All of a picking robot's cables and its air line arrive at one point, on the back of an upright plate between two motors. Datum: that plate's rear face, midway between the motors, at shaft height.

- The plate has M5 threads 68 mm either side of the middle, 129 mm up, and 12 mm passages on the middle at 52 and 87 mm.
- Sockets face backwards: M20 power at 52 mm and M16 signal at 87 mm, both 42 mm either side; M12 valve on the middle at 87 mm; M16 air union on the middle at 52 mm.
- Behind their flanges the sockets reach 22 mm towards the plate. The motors' cables, up to 9 mm thick, must turn aside before it, at a radius of 44 mm.
- The part needs its own M5 earth screw.
- The motors' sides stand 160 mm from the middle; the plate's top edge is at 160 mm.
- Sockets are plugged by hand. 60 a year.

The sockets need a panel that stands off the plate, with room for cables behind it. One sheet bent twice gives that: a foot on the plate, a web 80 mm deep and a face that hangs down 78 mm. From the sockets' tails to the plate 58 mm remain for the cables to turn; the thickest takes 44 + 4.5 = 48.5 mm.

The foot stands up from the web, not down. Its two screws are then reached from behind, over the top, with every socket in place.

I use 3.04 mm 5052, laser cut with all its holes and bent with 4 mm inside radii, which this alloy takes without cracking. At 160 mm wide it covers the screws at 68 mm and stays 80 mm clear of each motor. Socket holes have 0.5 mm of play. The valve and air holes line up with the plate's passages, so those lines run straight through. The earth screw's hole is in the middle of the web.

The model, in CadQuery:

```python
"""Connector bracket. Its foot lies against x = 0, and the top of its web is z = 0."""

import cadquery as cq

CLEAR = {4: 4.5, 5: 5.5, 6: 6.6, 8: 9, 10: 11}
AIR_Z = 52
SIGNAL_Z = 87
PANEL_T, PANEL_BEND_R, PANEL_X, PANEL_W, PANEL_R = 3.04, 4, -80, 160, 6
PANEL_TOP, PANEL_FOOT, PANEL_DROP = 112, 26, 78  # height of its web; the foot stands up from there and the face hangs down
PANEL_SCREW_Y, PANEL_SCREW_Z, SOCKET_Y = 68, 17, 42
POWER_SOCKET = 20
SIGNAL_SOCKET = 16
VALVE_SOCKET = 12
AIR_SOCKET = 16
SOCKET_PLAY = 0.5
EARTH_X = -40
PANEL_HOLES = [(s * PANEL_SCREW_Y, PANEL_TOP + PANEL_SCREW_Z) for s in (-1, 1)]
SOCKETS = [(s * SOCKET_Y, z, d) for z, d in ((AIR_Z, POWER_SOCKET), (SIGNAL_Z, SIGNAL_SOCKET)) for s in (-1, 1)] + [(0, SIGNAL_Z, VALVE_SOCKET), (0, AIR_Z, AIR_SOCKET)]

t = PANEL_T
bracket = (
    cq.Workplane("XZ")
    .polyline([(0, PANEL_FOOT), (-t, PANEL_FOOT), (-t, 0), (PANEL_X, 0), (PANEL_X, -PANEL_DROP), (PANEL_X + t, -PANEL_DROP), (PANEL_X + t, -t), (0, -t)])
    .close()
    .extrude(PANEL_W / 2, both=True)
)
for (x, z), radius in (((-t, 0), PANEL_BEND_R), ((PANEL_X + t, -t), PANEL_BEND_R), ((0, -t), PANEL_BEND_R + t), ((PANEL_X, 0), PANEL_BEND_R + t)):
    bracket = bracket.edges("|Y").edges(cq.selectors.NearestToPointSelector((x, 0, z))).fillet(radius)
bracket = bracket.edges("|X and (<Z or >Z)").fillet(PANEL_R)

bracket = bracket.cut(
    cq.Workplane("YZ")
    .pushPoints([(y, z - PANEL_TOP) for y, z in PANEL_HOLES])
    .circle(CLEAR[5] / 2)
    .extrude(-t)
)
bracket = bracket.cut(cq.Workplane("XY").center(EARTH_X, 0).circle(CLEAR[5] / 2).extrude(-t))
for y, z, d in SOCKETS:
    bracket = bracket.cut(
        cq.Workplane("YZ", origin=(PANEL_X, y, z - PANEL_TOP)).circle((d + SOCKET_PLAY) / 2).extrude(t)
    )

result = bracket
```
